Output rod of a small linear actuator, 30 mm stroke, 5,000 a year. It slides out through a seal while a lead screw turns inside it. Lengths are from its rear end.

- Drive nut at the rear: a socket 3.4 mm deep, with a 5.0 mm pilot bore 0.8 mm long at the bottom and an M5.5 x 0.5 thread ahead of it.
- Lead screw: 3.94 mm over its crests. It reaches 31.6 mm into the rod at the rear hard stop.
- Guide bush: 5.6 mm bore. Seal: O-ring 5.5 x 1.
- Case front: at 38.2 mm when retracted, 38.7 mm at the hard stop. The rod must still stand proud there.
- End piece at the front: M4.5 x 0.5 stem, 6.1 mm long.
- Load 128 N, push and pull. Exposed to splashes, -10 to 60 C.

The surface has to resist water and be smooth enough for an O-ring, so the rod is 303 stainless. Both ends are turned, then the outside is ground centreless and polished.

The diameter is 5.5 mm, with 0.05 mm a side in the bush. A 4.2 mm bore clears the screw by 0.13 mm a side and runs 31.9 mm deep, 0.3 mm beyond the screw's furthest reach. At 39.5 mm long, the rod still stands 0.8 mm proud at the hard stop.

At the rear a 4.97 mm pilot, 0.9 mm long, centres the rod in the nut, and the M5.5 x 0.5 thread follows. The fine pitch saves wall. Under the thread's root about 0.34 mm remains, some 4.9 mm², so 128 N makes 26 MPa.

The front is tapped M4.5 x 0.5 for 6.6 mm, 0.5 mm more than the stem. That leaves 0.5 mm of wall round the thread. A short 4.0 mm land separates thread and bore.

The model, in CadQuery:

```python
"""Rod."""

import cadquery as cq

END_PLAY = 0.1
ROD_D, ROD_L, ROD_BORE = 5.5, 39.5, 4.2
FINE_PITCH = 0.5
ROD_PILOT_D = 4.97
ROD_PILOT_L = 0.9
STEM_D = 4.5
STEM_TAP_L = 6.6


def turned(points):
    """Half section (radius, z) of a round piece."""
    return cq.Workplane("XZ").polyline(points).close()


radius, bore, tap = ROD_D / 2, ROD_BORE / 2, STEM_D / 2
land = ROD_L - STEM_TAP_L - 2 * FINE_PITCH
section = [(bore, 0), (ROD_PILOT_D / 2, 0), (ROD_PILOT_D / 2, ROD_PILOT_L), (radius, ROD_PILOT_L + (ROD_D - ROD_PILOT_D) / 2), (radius, ROD_L - END_PLAY), (radius - END_PLAY, ROD_L),
           (tap, ROD_L), (tap, ROD_L - STEM_TAP_L), (tap - FINE_PITCH / 2, ROD_L - STEM_TAP_L), (tap - FINE_PITCH / 2, land), (bore, land)]
rod = turned(section).revolve(360, (0, 0), (0, 1))

result = rod
```
